The discharge chute on our snow blower should turn 200° and no further. At each start its motor runs it gently against an end stop to find zero. You're asked for the piece on the chute that does the touching.

Heights are from the fixed plate under the chute, distances from the chute's axis. The chute's flat back is 52 mm out. Two fixed sleeves of 12 mm diameter stand at 81 mm, 70° either side of straight ahead, between heights 13.6 and 23.6 mm. Button screw heads sit on top of them. At the rear, also at 81 mm, a screw head reaches up to 16.9 mm, and the piece has to pass over it.

The motor can turn the chute with up to 12 N m. Ice is likely. 120 a year.

Its height is boxed in: above the rear screw at 16.9 mm and below the sleeves' tops at 23.6. A level tab of 4 mm S235, lying from 19 to 23 mm, passes the screw by 2 mm and meets the sleeves on their plain sides.

The width sets the travel. A 16 mm tab touches a 12 mm sleeve when their centres are (8 + 6) mm apart at 81 mm, which is 10°. The open arc behind the sleeves is 220°, less 10° at each end: 200°.

The tab reaches out to 88 mm, just past the sleeves' far side, so it bears on the full sleeve and can't slip round it. At 12 N m the force is 12 / 0.081 = 148 N. At the chute's wall that gives 148 × 29 / (4 × 16² / 6) = 25 MPa. It is laser cut, with the outer corners rounded to 3 mm, and welded to the chute's back.

CAD program (FreeCAD, mm):

```python
"""Chute stop. z = 0 is its underside, 19 mm above the fixed plate; the chute's axis is at x = y = 0, its back toward -x."""

import FreeCAD as App
import Part
from FreeCAD import Vector

COLLAR_D = 100
STOP_W = 16
STOP_T = 4
STOP_REACH = 88
CHUTE_W = COLLAR_D + 4

tab = Part.makeBox(STOP_REACH - CHUTE_W / 2, STOP_W, STOP_T, Vector(-STOP_REACH, -STOP_W / 2, 0))
outer_corners = [
    e for e in tab.Edges
    if abs(e.CenterOfMass.x + STOP_REACH) < 0.001 and abs(e.CenterOfMass.z - STOP_T / 2) < 0.001
]
tab = tab.makeFillet(3, outer_corners)

result = tab
Part.show(result)
```
